- Spare lift for the starboard side of a floating pool robot. It lies dry in normal running and must bear when a load presses the robot down.
- Worst case: 1.5 kg of dead weight aboard, half of it on this side.
- Datum: keel z = 0, centre plane x = 0, bow toward −y; mm. The water line is at z 103.
- Inboard: the basket bay's wall, at x −152.4 at z 138, leaning 1° inboard as it rises.
- Outboard: the skin leaves room to x −198 at z 138 and to x −175 at z 213. Free length: y −200 to 195.
- Below: the main float, its top at z 123, on which this one rests, and the frame's two cross ribs, 2.4 thick, tops at z 130, at y −70 and 40.
- A mirrored float lies to port and must lift alike. There a 3 mm lead climbs the bay's wall near y −126.
- Heat under a sunlit deck, splashes.
- 20,000 a year.

Half of 1.5 kg asks for 0.75 L of lift. The gap between bay and skin would take an air chamber, but one leak would empty it, so this is solid closed-cell foam, formed in a mould.

It fills the gap from z 123 to 213. The sections average about 12,600 mm² over 90 mm, which gives 1.1 L. It starts to lift once the robot has sunk 20 mm.

The widest section lies at z 138. The mould parts there, and the inner face leans 1° away from it both ways. The outer side follows the skin through five heights.

Two slots, 3.6 mm wide, straddle the frame's ribs and stop it from sliding fore and aft, so it needs no glue. The upright groove in the inner face serves the lead on the port side; it is kept here so that both floats have the same volume.

The part in CadQuery (millimetres):

```python
"""Starboard reserve float."""

import math
import cadquery as cq

DRAFT = 1
WAIST_Z = 123
CHANNEL_X = 151.5  # half the width between the hulls
TIE_Y, TIE_H, TIE_T = (-70, 40), 7, 2.4  # ribs from the bay to each flank, which this float straddles
RESERVE_INNER, RESERVE_Y, RESERVE_WIDEST = 152.6, (-130, -90, -20, 80, 185), 138  # this float's inner side, its stations and its parting
RESERVE_LINES = [  # z, its front end as x and y, and the outer side at each station
    (WAIST_Z, (165, -194), (177, 183, 188, 192, 193)), (RESERVE_WIDEST, (171, -196), (185, 190, 194, 196, 197)), (190, (166, -186), (181, 186, 190, 192, 193)),
    (205, (165, -168), (175, 180, 183, 186, 186)), (213, (162, -140), (164, 168, 171, 173, 173))]
ROLLER_Y = -126


def tan(degrees):
    return math.tan(math.radians(degrees))


def make_port_reserve_float():
    """Closed-cell foam between the bay and the shell. It lies above the water line, and bears when a load or a wave presses the robot down"""
    top = RESERVE_LINES[-1][0]
    sections = []
    for z, front, xs in RESERVE_LINES:
        lean = abs(z - RESERVE_WIDEST) * tan(DRAFT)
        ys = [*RESERVE_Y[:-1], RESERVE_Y[-1] - lean]
        outline = [front, *zip(xs, ys), (RESERVE_INNER + lean, ys[-1]), (RESERVE_INNER + lean, front[1])]
        sections.append(cq.Wire.makePolygon([cq.Vector(x, y, z) for x, y in outline], close=True))
    foam = cq.Workplane(obj=cq.Solid.makeLoft(sections, True))

    # it straddles the frame's ties, and leaves a way for the roller motor's lead
    ties = (
        cq.Workplane("XY", origin=(0, 0, WAIST_Z - 1))
        .pushPoints([((CHANNEL_X + 250) / 2, y) for y in TIE_Y])
        .rect(250 - CHANNEL_X, TIE_T + 1.2)
        .extrude(TIE_H + 2, taper=DRAFT)
    )
    x0, x1 = CHANNEL_X - 9, RESERVE_INNER + 10
    lead = (
        cq.Workplane("XY", origin=((x0 + x1) / 2, ROLLER_Y + 2, RESERVE_WIDEST))
        .placeSketch(cq.Sketch().rect(x1 - x0, 16).vertices().fillet(3))
        .extrude(top + 1 - RESERVE_WIDEST, taper=-DRAFT)
    )
    return foam.cut(ties).cut(lead).cut(lead.mirror("XY", (0, 0, RESERVE_WIDEST)))


result = make_port_reserve_float().mirror("YZ")
```
